The right wall of a laboratory stirrer has a shallow recess behind its speed roller, which a dark trim piece has to fill. 1,000 are made each year.

Datum: the recess's lower edge, at the roller side's zero line; y runs back, h up.

- Recess: 1 mm deep, from the roller to y 135.2, and open at the top, where the housing ends at h 15.5.
- The wall left behind it is 1.5 mm thick polypropylene, which adhesives hold poorly. It may be pierced, and 5 mm behind it stays free. The trim goes on while the housing is still empty and open below, so a tool can reach the wall from inside.
- Roller: 31 mm across, turning about y 34, h 3. It must never rub.
- The trim is wiped often and must not come off or rattle. It may stand up to 1 mm proud of the wall.

Glue is a poor choice on polypropylene, and screws would show, so the strip holds itself. Three 2.5 mm pegs on its back pass through 2.7 mm holes in the wall. Inside, their ends are melted into heads 4.5 mm across.

ABS softens cleanly for this heat staking and moulds sharply in black. The tool is a simple two-plate one, parted at the strip's back, with the pegs along the draw.

The strip is 1.5 mm thick in a recess of 1 mm, so it stands 0.5 mm proud. It runs from y 46 to 135 and leaves 0.2 mm at the lower edge and at the rear. At the front it is cut to a 16.5 mm radius about the roller's axis, which keeps 1 mm clear of the roller. The pegs sit at y 58, 82 and 126, so both ends are held.

The part in build123d (millimetres):

```python
"""Side strip: x is the brief's y, y is its h, and z runs outward from the recess's floor."""

from math import radians, tan
from build123d import *

DRAFT = 0.6  # of the pegs' ends as moulded, before staking
GAP = 0.2  # between mouldings
STIRRER_WALL = 2.5
TOP_Z = 76
LAND_REAR = 135
STRIP_Z, STRIP_T, STRIP_SUNK = 60.5, 1.5, 1
PEGS = [(y, 6.5) for y in (58, 82, 126)]
PEG_D = 2.5
PEG_PROUD = 4
PEG_HEAD = 4.5
ROLLER_Y, ROLLER_Z, ROLLER_R, ROLLER_GAP = 34, 63.5, 15.5, 0.8
DOWN = (Align.CENTER, Align.CENTER, Align.MAX)
SLOPE = tan(radians(DRAFT))


def outline(plane, points):
    """A closed sketch through the points."""
    with BuildSketch(plane) as sketch:
        with BuildLine():
            Polyline(*points, close=True)
        make_face()
    return sketch.sketch


def strip_outline():
    """In (y, height above the recess's lower edge)."""
    with BuildSketch() as strip:
        add(outline(Plane.XY, [(ROLLER_Y + 12, GAP), (LAND_REAR, GAP), (LAND_REAR, TOP_Z - STRIP_Z), (ROLLER_Y + 12, TOP_Z - STRIP_Z)]))
        with Locations((ROLLER_Y, ROLLER_Z - STRIP_Z)):
            Circle(ROLLER_R + ROLLER_GAP + GAP, mode=Mode.SUBTRACT)
    return strip.sketch


staked = True

wall = STIRRER_WALL - STRIP_SUNK
with BuildPart() as strip:
    extrude(strip_outline(), STRIP_T, dir=(0, 0, 1))
    with Locations(*PEGS):
        Cylinder(PEG_D / 2, wall, align=DOWN)
    with Locations(*[(y, z, -wall) for y, z in PEGS]):
        if staked:
            Cylinder(PEG_HEAD / 2, PEG_PROUD * (PEG_D / PEG_HEAD) ** 2, align=DOWN)
        else:
            Cone(PEG_D / 2 - PEG_PROUD * SLOPE, PEG_D / 2, PEG_PROUD, align=DOWN)

result = strip.part
```
